This is the middle of a servo motor's body, 84 mm long between two end castings. It holds a steel stator ring, 62 mm across (+0.085/0) and 37 mm long, from 26.5 to 63.5 mm behind the front face, against 4.2 N m of peak torque and at up to about 110 °C. Each casting enters its end with a 61.97 mm spigot 5 mm long, sealed by an O-ring of 1.5 mm cord. Four M4 screws pass right through at ±18, ±29.7 mm from the axis. The body must stay inside a 70 mm square, and M5 mounting bolts with 8.5 mm heads are slipped in along its corners, on a 75 mm circle. It also has to lead the winding's heat out. Yearly need: 20,000.

One section runs the whole length, so I saw the housing from a 6061-T6 extrusion that already has the corner notches and the four screw holes, and only bore and face it. The notch radius of 4.5 mm lies on the bolt circle and clears the heads by about 0.25 mm; the wall there is about 2 mm.

The ring is held by a shrink fit, which also gives the heat a path all round. The seat is 61.9 mm, 0.1 mm under the ring. At 110 °C aluminium outgrows steel by about 0.065 mm across 62 mm, so some grip remains. Heating to 200 °C opens the seat by about 0.26 mm, enough for the largest ring. A 61 mm land stops the ring at 26.5 mm, with an undercut behind it so that the ring's edge sits square. All bores are cut in one chucking, which keeps both spigots in line with the stator, and 20 degree lead-ins spare the O-rings.

The part in CadQuery (millimetres):

```python
"""Stator housing."""

import math
import cadquery as cq

LEAD_IN = 0.5
HOUSING_AT = 16
SHIELD_AT = 100
HOUSING_FLATS = 69
HEAD_NOTCH = 22
NOTCH_R, LIP_R = 4.5, 2
BORE_D, RAW_BORE_D = 62, 61
SHRINK = 0.1
STATOR_STOP_L, STATOR_STOP_RAMP = 3, 2
SCREW_NEAR, SCREW_FAR = 18, 29.7  # the four screw places, off the two middle planes
TIE_SPOTS = [(a * SCREW_NEAR, b * SCREW_FAR) for a in (1, -1) for b in (1, -1)]
CLEARANCE = {3: 3.4, 4: 4.5}
RELIEF_L = 2
RELIEF_DEPTH = 0.2
RELIEF_RAMP = 0.8
STACK_AT, SHEET, LAYERS = 42.5, 0.5, 74
STACK_L = SHEET * LAYERS
STATOR_OD = 62


def slope(length, degrees):
    return length * math.tan(math.radians(degrees))


def socket_mouth(face, way):
    """The 20 degree lead-in of a bore that an O-ring enters."""
    return [(BORE_D / 2 + slope(1, 20), face), (BORE_D / 2, face + way)]


STATOR_SEAT_D = STATOR_OD - SHRINK


def housing_bore():
    """From the front: spigot seat, the land that the stator stops on, the stator's seat with its undercut and lead-in, spigot seat."""
    r, land, seat, stop = BORE_D / 2, RAW_BORE_D / 2, STATOR_SEAT_D / 2, STACK_AT - HOUSING_AT
    return [*socket_mouth(0, 1), (r, stop - STATOR_STOP_L - STATOR_STOP_RAMP), (land, stop - STATOR_STOP_L), (land, stop),
            (seat + RELIEF_DEPTH, stop), (seat + RELIEF_DEPTH, stop + RELIEF_L - RELIEF_RAMP), (seat, stop + RELIEF_L),
            (seat, stop + STACK_L), (r, stop + STACK_L + LEAD_IN), *socket_mouth(SHIELD_AT - HOUSING_AT, -1)[::-1]]


length = SHIELD_AT - HOUSING_AT

# The square of the body, with a notch at each corner in line with the mounting bolt
housing = (
    cq.Workplane("XY")
    .rect(HOUSING_FLATS, 2 * HEAD_NOTCH)
    .extrude(length)
    .union(cq.Workplane("XY").rect(2 * HEAD_NOTCH, HOUSING_FLATS).extrude(length))
    .edges("|Z exc (>X or <X or >Y or <Y)")
    .fillet(NOTCH_R)
    .edges("|Z and (>X or <X or >Y or <Y)")
    .fillet(LIP_R)
    .faces(">Z")
    .workplane(origin=(0, 0, length))
    .pushPoints(TIE_SPOTS)
    .hole(CLEARANCE[4])
)

bore = (
    cq.Workplane("XZ")
    .polyline([(0, 0), *housing_bore(), (0, length)])
    .close()
    .revolve(360, (0, 0, 0), (0, 1, 0))
)

result = housing.cut(bore)
```
